This is the lowest metal piece of a table-top robotic hand. It adds ballast, ties the hand to its pedestal and takes the bench screws. The datum is the centre of its underside.

Requirements:
- Two M5 bench screws come from below at X ±19 and enter up to 10 mm. They resist 6.8 N m when someone pushes a fingertip.
- An M6 x 25 countersunk screw goes up through the centre. The wrist post's end is 1 mm above this plate, and 9 mm of screw must enter it.
- The screw's head may not stand out below, where a 0.5 mm rubber foot is glued on.
- A second ballast plate rests flat on top.
- The pedestal's oval cavity measures 56.4 x 37.1 mm at 15 mm up, and is wider below.
- Mass at least 155 g; dry rooms; 20 a year.

The central screw settles the thickness: 25 mm less 9 mm of thread and 1 mm of gap leaves 15 mm. In mild steel an oval of 55.4 x 36 mm then weighs about 176 g, and clears the cavity by some 0.5 mm all round.

The outline is laser-cut. The holes are drilled, countersunk and tapped in a jig, because the threads and the screw's seat need better than a cut edge. Zinc protects the steel.

The M6 hole is 6.6 mm, with a 90° countersink of 13.44 mm that takes the whole head. The bench holes are drilled 12.5 mm deep for 10 mm of M5 thread. Their points end about 1.2 mm below the top face, so the plate above still lies on unbroken metal.

The part in FreeCAD (millimetres):

```python
"""Base plate."""

import math
import FreeCAD as App
import Part
from FreeCAD import Vector

BASE_PLATE = (27.7, 18)
WEIGHT_T = 15
BENCH_M = 5
BENCH_X = 19
BENCH_DRILL = 12.5
M6_FREE = 6.6
M6_HEAD = 13.44


def rod(d, start, way, length):
    return Part.makeCylinder(d / 2, length, start, way)


def blind(d, start, way, depth, drill=None):
    """A drilled hole with the drill's point."""
    r = (drill or d) / 2
    point = Part.makeCone(r, 0, r * math.tan(math.radians(31)), start + way * depth, way)
    return rod(d, start, way, depth).fuse(point)


up = Vector(0, 0, 1)

outline = Part.Ellipse(Vector(0, 0, 0), *BASE_PLATE).toShape()
plate = Part.Face(Part.Wire([outline])).extrude(up * WEIGHT_T)

# M6 hole, countersunk at 90 degrees from below
plate = plate.cut(rod(M6_FREE, Vector(0, 0, 0), up, WEIGHT_T))
plate = plate.cut(Part.makeCone(M6_HEAD / 2, M6_FREE / 2, (M6_HEAD - M6_FREE) / 2))

for side in (1, -1):
    plate = plate.cut(blind(BENCH_M, Vector(side * BENCH_X, 0, 0), up, BENCH_DRILL, 4.2))

result = plate
Part.show(result)
```
